The right wing of a tilt-rotor aircraft of 550 g, or 600 g with its payload, carries up to half its weight in cruise and one rotor's 3.5 N in hover. With x outboard from the centreline, y back from the nose and heights from the ground, its root face at x 68 takes a joint block 7 × 58 × 9 mm centred at y 166, height 32.5, and two 6 mm spars at y 142 and 190 that end at x 138. A rotor housing 33 mm wide, from height 20 to 59, butts on at x 133, y 104; its 6 mm wide beam reaches y 195 and height 45, both spars pass through it, and the thrust acts at y 40. An elevon swings ±22° on a hinge from (89, 267) to (269, 294), with a 20 × 8.5 mm servo ahead of it. A foam cover, glued in from below, shuts in joint block, plugs, spars and beam, and thin PET films shut the lightening cells. Leads run from two plugs in the joint block to housing and servo, the root edge turns in behind y 233 through (37, 255) to (26.5, 328), and the tip is at x 350; 3,000 a year.

Bead foam gives a light wing that survives knocks, and its tool forms every seat. The tool parts along the chord, and all pockets open downward with draft, so the upper face stays whole.

The section thins from 19 mm at the root to 9 mm at x 270, with a trailing edge of 3.1 mm, the least that the beads fill. A nacelle grows out of it to meet the housing and encloses the beam, which is glued along crest and flanks so that the thrust spreads into the foam.

The spars end at x 138, so a slot for a 4 × 1 mm carbon strip starts at x 80, overlaps them by 58 mm and runs on to x 298. Lightening cells leave 3.2 mm of skin above them, with ribs between. The gap at the hinge is 2 mm and widens upward, which lets the elevon rise.

The model, in build123d:

```python
"""Right wing. X runs outboard from the centreline and Z up from the ground; Y points forward from the nose, so places behind it are negative."""

from bisect import bisect
from functools import cache
from itertools import accumulate
from math import cos, hypot, pi, radians, sin, sqrt, tan
from build123d import *

HALF_SPAN = 350
CHORD_Z = 30  # chord plane at the root, and parting of the body
WING_PLAN = [  # x, leading edge, trailing edge; the first rows are the outline of the nose
    (0, 0, -336), (12, -1.5, -333), (24, -5.5, -328), (35, -11.5, -323), (41, -19, -320), (45, -35, -318), (50, -55, -316),
    (57, -75, -314), (68, -93, -311), (82, -105, -308), (100, -110, -306), (118, -107, -305), (147, -107, -306),
    (160, -115, -307), (200, -142, -313), (240, -163, -321), (270, -179, -329), (300, -197, -338), (320, -218, -344),
    (335, -246, -349), (345, -287, -352), (349, -326, -353), (HALF_SPAN, -347, -353)]
WING_RISE = [(0, CHORD_Z), (85, CHORD_Z), (120, 31), (280, 43), (300, 46), (320, 53), (HALF_SPAN, 72)]  # x, chord height: dihedral, then the curl of the tip
WING_DEPTH = [(0, 19), (68, 19), (133, 15), (200, 11.5), (270, 9), (320, 7), (345, 4.8), (HALF_SPAN, 4)]  # x, thickness
TRAILING_EDGE = 3.1  # the least that the beads fill
CAMBER, REFLEX = 1.0, 0.85  # the mean line crosses the chord at 85%
ROOT_X = 68
ROOT_SEAM = [(ROOT_X, -40), (ROOT_X, -233), (37, -255), (33, -285), (26.5, -328)]  # joint between body and wing
SEAM_GAP = 0.4
FOAM_DRAFT, DRAFT = 2, 1  # degrees
GLUE = 0.1  # room for glue round what is set into the foam
NACELLE_X, NACELLE_FRONT = 133, -104
NACELLE = [  # y, half width, bottom, top
    (NACELLE_FRONT, 16.5, 20, 59), (-130, 17, 20, 58.5), (-155, 17, 20.5, 56), (-180, 15, 21.5, 51.5), (-200, 10.5, 23.5, 46),
    (-213, 5, 27, 41.5), (-221, 1, 31, 37)]
ELEVON_IN, ELEVON_OUT = (89, -267), (269, -294)  # ends of the hinge line
ELEVON_SLOT, HINGE_GAP = 2, 2  # the tape bends over the gap
ELEVON_THROW = 22
TAPE_WIDTH = 12
TAPE_LAND = 0.5
HORN_AT = 80
HORN_THICK = 1.5
ELEVON_SERVO_AT = (96, 4.1)  # its shaft: ahead of the hinge, and above it
WING_COVER = [(60, -132), (120.3, -132), (120.3, -96), (145.7, -96), (145.7, -174), (141, -199), (60, -199)]
LEAD_GROOVE_Y = -178
STIFFENER = [(80, -204), (298, -232)]  # ends of the carbon strip, which overlaps the spars by 58
STRIP_WIDE, STRIP_HIGH = 1, 4
INNER_FILM = [(73, -255), (139, -264), (139, -215), (73, -206)]  # each film shuts the lightening cells above it
OUTER_FILM = [(143, -264), (284, -285), (284, -216), (260, -194), (214, -168), (190, -160), (190, -220), (143, -214)]
FILM_LAND = 3.3
CELL_SKIN, CELL_RIB, CELL_RIBS = 3.2, 4, (106, 192.5, 237)  # foam over the cells; ribs between them, and their x
TUBE_D = 6
SPARS, SPAR_Z, SPAR_LENGTH = (-142, -190), 32.5, 276  # both run through the body, both joints and both nacelle beams
FITTING = (7, 58, 9)  # deep, long, high
FITTING_Y = sum(SPARS) / 2
PLUG = (9, 13.6, 5.3)
CHANNEL_Z = SPAR_Z + FITTING[2] / 2
COVER_Z = SPAR_Z - TUBE_D / 2 - 0.2
BEAM_WIDTH, BEAM_SCREWS = 6, (-67, -89)  # a driver reaches both ahead of the leading edge
BEAM_CREST = [(BEAM_SCREWS[0], CHANNEL_Z), (-86, 41), (NACELLE_FRONT, 42), (-118, 45), (-148, 45), (SPARS[1], CHANNEL_Z)]  # y, z: deepest at the front spar
NACELLE_WAY = (7.7, 11.5, -166, 50)  # a hollow each side of the beam's seat: from and to beside it, rear end, roof
OUTER_WAY_END = SPARS[0] + 8  # the outboard hollow stops short of the front spar, whose end stands against solid foam
ELEVON_SERVO = (20, 8.5, 16)
SERVO_DOME = 2.5
SERVO_LUG = (4.5, 1.2, 2.3)
ARM_TOP = 3.6


def smooth(rows, t):
    """The values at t on curves that pass through the rows and never overshoot them."""
    rows = sorted(rows)
    t = min(max(t, rows[0][0]), rows[-1][0])
    k = min(bisect([r[0] for r in rows], t), len(rows) - 1) - 1

    def rate(i):
        i = min(max(i, 0), len(rows) - 2)
        return [(v - u) / (rows[i + 1][0] - rows[i][0]) for u, v in zip(rows[i][1:], rows[i + 1][1:])]

    def slope(i):
        return [2 * p * q / (p + q) if p * q > 0 else 0 for p, q in zip(rate(i - 1), rate(i))]

    h = rows[k + 1][0] - rows[k][0]
    u = (t - rows[k][0]) / h
    return [(1 + 2 * u) * (1 - u) ** 2 * a + u * (1 - u) ** 2 * h * p + u * u * (3 - 2 * u) * b + u * u * (u - 1) * h * q
            for a, b, p, q in zip(rows[k][1:], rows[k + 1][1:], slope(k), slope(k + 1))]


def evenly(curve, start, end, count, fine=600):
    """count + 1 values from start to end, at equal distances along curve(value)."""
    values = [start + (end - start) * k / fine for k in range(fine + 1)]
    points = [curve(v) for v in values]
    run = [0, *accumulate(hypot(*(q - p for p, q in zip(a, b))) for a, b in zip(points, points[1:]))]
    spots = [(bisect(run, s := run[-1] * k / count) - 1, s) for k in range(1, count)]
    return [start, *(values[i] + (end - start) / fine * (s - run[i]) / (run[i + 1] - run[i]) for i, s in spots), end]


def ring(half):
    """A closed, fair section that follows the points of its right half from keel to crown."""
    (_, y, keel), (_, _, crown) = half[0], half[-1]
    poles = [(0, y, keel), (half[1][0] / 3, y, keel), *half[1:-1], (half[-2][0] / 3, y, crown), (0, y, crown)]
    knots = [0, 0, 0, *range(len(half)), *[len(half) - 1] * 3]
    return Wire([Edge.make_bspline([(side * x, y, z) for x, y, z in poles[::side]], knots, 3) for side in (1, -1)])


def block(x0, x1, y0, y1, z0, z1):
    return Solid.make_box(abs(x1 - x0), abs(y1 - y0), abs(z1 - z0), Plane((min(x0, x1), min(y0, y1), min(z0, z1))))


def pit(x0, x1, y0, y1, floor, mouth, corner=1, draft=FOAM_DRAFT):
    """A pocket in the foam, of this size at its floor, that widens by the draft toward its mouth."""
    with BuildPart() as room:
        for z, grow in ((floor, 0), (mouth, abs(mouth - floor) * tan(radians(draft)))):
            with BuildSketch(Plane(((x0 + x1) / 2, (y0 + y1) / 2, z))):
                RectangleRounded(abs(x1 - x0) + 2 * grow, abs(y1 - y0) + 2 * grow, corner + grow)
        loft(ruled=True)
    return room.part


def wing_faces(x, y):
    """How far the wing's upper face lies above its chord, and its lower face below it: a reflexed section with a blunt trailing edge."""
    front, rear = smooth(WING_PLAN, x)
    depth, s = smooth(WING_DEPTH, x)[0], min(max((front - y) / (front - rear), 0), 1)
    half = 5 * (0.2969 * sqrt(s) - 0.126 * s - 0.3516 * s ** 2 + 0.2843 * s ** 3 - 0.1036 * s ** 4) * depth + s ** 3 * TRAILING_EDGE / 2 * hypot(1, chord_z(x) - chord_z(x - 1))
    mean = CAMBER * depth * s * (1 - s) * (REFLEX - s)
    return half + mean, half - mean


def chord_z(x):
    return smooth(WING_RISE, x)[0]


def underside(x, y):
    return Vector(x, y, chord_z(x) - wing_faces(x, y)[1])


@cache
def wing_skin():
    sections = []
    for x in evenly(lambda x: (x, smooth(WING_PLAN, x)[0] * (0.6 if x > ROOT_X else 0.3)), ROOT_SEAM[-1][0] - 3, HALF_SPAN, 44):
        front, rear = smooth(WING_PLAN, x)
        ys = [front + (rear - front) * (1 - cos(k * pi / 20)) for k in range(11)]
        points = [*((x, y, chord_z(x) + wing_faces(x, y)[0]) for y in ys[:0:-1]), *(underside(x, y) for y in ys)]
        sections.append(Wire([Edge.make_spline(points, parameters=list(range(len(points)))), Edge.make_line(points[-1], points[0])]))
    return Solid.make_loft(sections)


@cache
def nacelle_skin():
    sections = []
    for y in evenly(lambda y: (y, *smooth(NACELLE, y)), NACELLE_FRONT, NACELLE[-1][0], 14):
        half, low, high = smooth(NACELLE, y)
        mid, full = chord_z(NACELLE_X), 2.2 + 3.3 * half / NACELLE[0][1]  # boxy at the housing, round at the point

        def point(t):
            return half * abs(cos(t)) ** (2 / full), y, mid + (high - mid if t > 0 else low - mid) * abs(sin(t)) ** (2 / full)

        sections.append(ring([point(t) for t in evenly(point, -pi / 2, pi / 2, 22)]))
    return Pos(NACELLE_X, 0, 0) * Solid.make_loft(sections)


def outboard(gap):
    """All that lies outboard of the joint with the right wing, moved out by gap."""
    seam = [(x + gap, y) for x, y in ROOT_SEAM]
    with BuildPart() as room:
        with BuildSketch():
            Polygon(*seam, (seam[-1][0] + 20, -380), (400, -380), (400, seam[0][1]), align=None)
        extrude(amount=90)
    return room.part


@cache
def wing_blank():
    with BuildPart() as blank:
        add(wing_skin())
        add(outboard(SEAM_GAP / 2), mode=Mode.INTERSECT)
        add(nacelle_skin())
    return blank.part


def hinge_plane():
    """X runs out along the right elevon's hinge, Y forward, on the wing's underside."""
    inner, outer = (underside(*end) + Vector(0, 0, TAPE_LAND) for end in (ELEVON_IN, ELEVON_OUT))
    middle = (inner + outer) / 2
    forward = underside(middle.X, middle.Y + TAPE_WIDTH) - underside(middle.X, middle.Y - TAPE_WIDTH)
    return Plane(inner, x_dir=outer - inner, z_dir=(outer - inner).cross(forward))


def film_plane(outline):
    """A flat just inside the wing's underside, through the first two corners of the outline and its middle one."""
    corners = [underside(x, y) for x, y in outline]
    a, b, c = corners[0], corners[1], corners[(len(corners) + 1) // 2]
    flat = Plane(a, x_dir=b - a, z_dir=(b - a).cross(c - a))
    return flat.offset(0.15 + max(flat.to_local_coords(corner).Z for corner in corners))


HINGE = Location(hinge_plane())
HINGE_LENGTH = hypot(ELEVON_OUT[0] - ELEVON_IN[0], ELEVON_OUT[1] - ELEVON_IN[1])
ARM_FACE = HORN_AT + HORN_THICK / 2  # the horn's and the servo arm's outer faces lie in one plane
STRIP_ENDS = [underside(x, y) + Vector(0, 0, 0.2) for x, y in STIFFENER]
STRIP = Location(Plane(STRIP_ENDS[0], x_dir=STRIP_ENDS[1] - STRIP_ENDS[0],
                       z_dir=(STRIP_ENDS[1] - STRIP_ENDS[0]).cross(Vector(0, 0, 1).cross(STRIP_ENDS[1] - STRIP_ENDS[0]))))
STRIP_LENGTH = round((STRIP_ENDS[1] - STRIP_ENDS[0]).length)


def behind_hinge(side):
    """The elevon's room (side 1) or the elevon's own share of the wing (side -1). The V on top lets it rise."""
    lean = 15 * tan(radians(ELEVON_THROW / 5))
    with BuildPart() as room:
        with BuildSketch(Plane(HINGE * Location(Plane.YZ.offset(-20)))):
            Polygon((side * HINGE_GAP / 2, -10), (side * HINGE_GAP / 2, 0), (side * (HINGE_GAP / 2 + lean), 15), (-70, 15), (-70, -10), align=None)
        extrude(amount=HINGE_LENGTH + 40)
        add(block(ELEVON_IN[0] - side * ELEVON_SLOT / 2, ELEVON_OUT[0] + side * ELEVON_SLOT / 2, -240, -360, 0, 80), mode=Mode.INTERSECT)
    return room.part


def under_hinge(x0, x1, y0, y1, z):
    """A pocket from below whose floor lies square to the hinge; its walls stand along the mould's pull."""
    with BuildPart() as room:
        with BuildSketch(Plane(HINGE * Pos((x0 + x1) / 2, (y0 + y1) / 2, z))):
            Rectangle(abs(x1 - x0), abs(y1 - y0))
        with BuildSketch(Plane(Pos(0, 0, -20) * HINGE * Pos((x0 + x1) / 2, (y0 + y1) / 2, z))):
            Rectangle(*(abs(size) + 40 * tan(radians(FOAM_DRAFT)) for size in (x1 - x0, y1 - y0)))
        loft(ruled=True)
    return room.part


def tape_land():
    return under_hinge(-2.5, HINGE_LENGTH + 2.5, -TAPE_WIDTH / 2 - 0.5, TAPE_WIDTH / 2 + 0.5, 0)


def cover_room(gap):
    with BuildPart() as room:
        with BuildSketch(Plane.XY.offset(10)):
            Polygon(*WING_COVER, align=None)
            offset(amount=gap + (COVER_Z - 10) * tan(radians(FOAM_DRAFT)), kind=Kind.INTERSECTION)
        extrude(amount=COVER_Z - 10, taper=FOAM_DRAFT)
    return room.part


def beam_seat():
    """The beam is glued along its crest and both flanks, from the nacelle's face to its rear end."""
    half, crest = BEAM_WIDTH / 2 + GLUE, [(y, z + GLUE) for y, z in BEAM_CREST]
    with BuildPart() as seat:
        with BuildSketch(Plane.YZ.offset(NACELLE_X)):
            Polygon(*crest, (SPARS[1] - 10, crest[-1][1]), (SPARS[1] - 10, 0), (crest[0][0], 0), align=None)
        extrude(amount=BEAM_WIDTH, both=True)
        add(pit(NACELLE_X - half, NACELLE_X + half, NACELLE_FRONT + 5, SPARS[1] - 5, max(z for _, z in crest) + 1, COVER_Z - 1, 0.5, DRAFT), mode=Mode.INTERSECT)
    return seat.part


def wing_channels():
    """What the cover shuts in."""
    mouth, spar, long, roof = COVER_Z - 1, TUBE_D / 2 + 0.2, FITTING[1] / 2 + GLUE, CHANNEL_Z - 0.5
    near, far, rear, high = NACELLE_WAY
    return [
        pit(ROOT_X - 5, ROOT_X + FITTING[0] + GLUE, FITTING_Y - long, FITTING_Y + long, CHANNEL_Z + GLUE, mouth, 0.5),  # root fitting
        beam_seat(),
        pit(ROOT_X + 2, ROOT_X + PLUG[0] + 5, SPARS[0] - 2, SPARS[1] + 2, roof, mouth),  # behind the root plugs
        pit(ROOT_X + 4, NACELLE_X - near - 1.5, SPARS[0] - 7, SPARS[1] + 7, roof, mouth, 3),  # leads, and the servos' plugs
        *(pit(ROOT_X, SPAR_LENGTH / 2 + 0.5, y - spar, y + spar, SPAR_Z + spar, mouth) for y in SPARS),
        *(pit(NACELLE_X + way * near, NACELLE_X + way * far, NACELLE_FRONT + 5, end, high, mouth, 1.5) for way, end in ((1, OUTER_WAY_END), (-1, rear)))]  # the leads run in the inboard one


def film_outline(outline, grow):
    with BuildSketch() as film:
        Polygon(*outline, align=None)
        offset(amount=grow, kind=Kind.INTERSECTION)
        fillet(film.vertices(), 2)
    return film.sketch


def film_room(outline, grow):
    """All that lies under a film's flat."""
    with BuildPart() as room:
        with BuildSketch(Plane.XY.offset(15)):
            add(film_outline(outline, grow))
        extrude(amount=35, taper=DRAFT)
        split(bisect_by=film_plane(outline), keep=Keep.BOTTOM)
    return room.part


def wing_cells():
    """Pockets from below that leave an even skin on top, with ribs between them and along the carbon strip."""
    (x0, y0), (x1, y1) = STIFFENER
    with BuildPart() as cells:
        with BuildSketch(Plane.XY.offset(15)) as outlines:
            for outline in (INNER_FILM, OUTER_FILM):
                Polygon(*outline, align=None)
            offset(amount=0.5 - FILM_LAND, kind=Kind.INTERSECTION)
            with Locations(*((x, y1) for x in CELL_RIBS)):
                Rectangle(CELL_RIB - 1, 200, mode=Mode.SUBTRACT)
            Polygon((x0, y0 - CELL_RIB), (x1, y1 - CELL_RIB), (x1, y1 + CELL_RIB), (x0, y0 + CELL_RIB), align=None, mode=Mode.SUBTRACT)
            fillet(outlines.vertices(), 2.5)
        extrude(amount=35, taper=FOAM_DRAFT)
        add(Pos(0, 0, -CELL_SKIN) * wing_skin(), mode=Mode.INTERSECT)
    return cells.part


def elevon_servo_pocket():
    """The case is glued on one side, its base and both ends, and its lugs stand in slots."""
    (length, width, height), (lug, lug_thick, lug_down), (ahead, above) = ELEVON_SERVO, SERVO_LUG, ELEVON_SERVO_AT
    top, front, roof, lean = ARM_FACE - ARM_TOP - SERVO_DOME, ahead + width / 2, above + width / 2, 0.6  # the servo leans with the dihedral; the walls are upright
    return [under_hinge(top - height - GLUE, top + 0.2 + lean, front + 0.2, front - length - 0.2, roof),
            under_hinge(top - lug_down - lug_thick - 0.2, top - lug_down + 0.2 + lean, front + lug + 0.3, front - length - lug - 0.3, roof - 0.1),
            under_hinge(top - 1, ARM_FACE + 2.5, front + 2, ahead - 10, roof - 0.05)]  # arm and clip swing here


@cache
def make_right_wing():
    with BuildPart() as wing:
        add(wing_blank())
        add(behind_hinge(1), mode=Mode.SUBTRACT)
        add(tape_land(), mode=Mode.SUBTRACT)
        # The underside
        for pocket in (
                cover_room(0), *wing_channels(), *elevon_servo_pocket(),
                pit(NACELLE_X - 12, 165, LEAD_GROOVE_Y - 1.5, LEAD_GROOVE_Y + 1.5, 33.5, 15),  # the elevon servo's lead
                STRIP * pit(-1, STRIP_LENGTH + 1, -STRIP_WIDE / 2 - GLUE, STRIP_WIDE / 2 + GLUE, STRIP_HIGH, -4, 0.3, DRAFT),  # carbon strip
                film_room(INNER_FILM, 0.8), film_room(OUTER_FILM, 0.8), wing_cells()):
            add(pocket, mode=Mode.SUBTRACT)
    return wing.part


result = make_right_wing()
```
